- Carries the mill and drawer box of a hand coffee grinder on a kitchen wall; in full view, amid steam and damp cloths.
- Heights are from its lower end, sideways positions from its centreline.
- Mill: two M5 screws at ±37.5, height 148. They come from the front, into T-nuts fitted from behind: barrel 6.5 × 8 mm, flange 17 × 1.2 mm. Screw tips reach 12.4 mm behind the front face. Nothing may touch the wall.
- Drawer box: four 3 × 30 countersunk wood screws from behind, at ±35, heights 68.5 and 88.5; they need 15 mm in the box.
- Wall: two of the customer's 4 mm countersunk screws, driven from the front with everything fitted. Box and hopper cover heights 45 to 317 on the centreline; the hopper is 96 mm wide.
- Worst pull: 220 N on each mill screw.
- Room on the wall: 450 high, 300 wide.
- 3,000 a year.

The box screws settle the thickness: 30 mm long with 15 in the box leaves 15 mm of board. I rout it from planed beech, then stain and varnish it. It is light, and it takes screws and T-nuts without tapped holes.

The wall holes must miss everything between heights 45 and 317. I put them at 27 and 339, 312 mm apart, in a board 366 high. They are 4.5 mm with 11 mm countersinks. The width of 143 leaves a border of 23.5 mm on each side of the hopper.

Each T-nut sits in an 18 mm recess, 2 mm deep, so its flange lies 0.8 mm below the back. The flange bears on about 194 mm² of beech: 220 N gives 1.1 MPa, with 13 mm of wood in front of it. The box screws get 3.4 mm holes, countersunk behind.

The corners are clipped by 22 × 32 mm, and a 5 mm cove runs round the front edge.

The model, in FreeCAD:

```python
"""Backboard. The origin is the centre of the front face, 183 mm above the lower end; y is up, z out from the wall."""

import FreeCAD as App
import Part
from FreeCAD import Vector

BOARD_W, BOARD_H = 143, 366
BOARD_T = 15
CORNER_W, CORNER_H = 22, 32
COVE_R = 5
WALL_HOLE_PITCH, WALL_HOLE_D, WALL_SINK_D = 312, 4.5, 11  # for 4 mm countersunk wall screws
SHAFT_HEIGHT, BOX_HEIGHT = 148, 78.5  # centres, above the board's lower end
WINDOW_W = 58
BOX_T = 12
FIXING_X, FIXING_PITCH = (WINDOW_W + BOX_T) / 2, 20  # the drawer box's four screws
BOX_SCREW_D = 3
BOX_CLEAR_D = 3.4
MILL_SCREW_PITCH = 75
T_NUT_D = 6.5
T_NUT_ROOM_D, T_NUT_ROOM = 18, 2

FRONT, BACK = Vector(0, 0, 1), Vector(0, 0, -1)


def coves(face):
    """The hollow moulding along each edge of a face."""
    cylinders = []
    for e in face.OuterWire.Edges:
        start, end = [v.Point for v in e.Vertexes]
        cylinders.append(Part.makeCylinder(COVE_R, e.Length, start, end - start))
    return cylinders


def countersunk_hole(d, sink_d, position, direction):
    """A hole through the board with a 90 degree countersink at its start."""
    hole = Part.makeCylinder(d / 2, BOARD_T, position, direction)
    sink = Part.makeCone(sink_d / 2, 0, sink_d / 2, position, direction)
    return hole.fuse(sink)


def counterbored_hole(d, bore_d, bore_depth, position, direction):
    """A hole through the board with a counterbore at its start."""
    hole = Part.makeCylinder(d / 2, BOARD_T, position, direction)
    bore = Part.makeCylinder(bore_d / 2, bore_depth, position, direction)
    return hole.fuse(bore)


BOARD_OUTLINE = [(BOARD_W / 2 - CORNER_W, -BOARD_H / 2), (BOARD_W / 2, CORNER_H - BOARD_H / 2),
                 (BOARD_W / 2, BOARD_H / 2 - CORNER_H), (BOARD_W / 2 - CORNER_W, BOARD_H / 2)]
BOARD_OUTLINE += [(-x, -y) for x, y in BOARD_OUTLINE]
WALL_HOLES = [(0, side * WALL_HOLE_PITCH / 2) for side in (-1, 1)]
EAR_HOLES = [(side * MILL_SCREW_PITCH / 2, 0) for side in (-1, 1)]
FIXINGS = [(side * FIXING_X, level * FIXING_PITCH / 2) for side in (-1, 1) for level in (-1, 1)]

points = [Vector(x, y, 0) for x, y in BOARD_OUTLINE]
front_face = Part.Face(Part.makePolygon(points + points[:1]))
board = front_face.extrude(BACK * BOARD_T)
for cove in coves(front_face):
    board = board.cut(cove)

for x, y in WALL_HOLES:
    board = board.cut(countersunk_hole(WALL_HOLE_D, WALL_SINK_D, Vector(x, y, 0), BACK))
for x, y in EAR_HOLES:
    position = Vector(x, SHAFT_HEIGHT - BOARD_H / 2 + y, -BOARD_T)
    board = board.cut(counterbored_hole(T_NUT_D, T_NUT_ROOM_D, T_NUT_ROOM, position, FRONT))
for x, y in FIXINGS:
    position = Vector(x, BOX_HEIGHT - BOARD_H / 2 + y, -BOARD_T)
    board = board.cut(countersunk_hole(BOX_CLEAR_D, 2 * BOX_SCREW_D, position, FRONT))

result = board.removeSplitter()
Part.show(result)
```
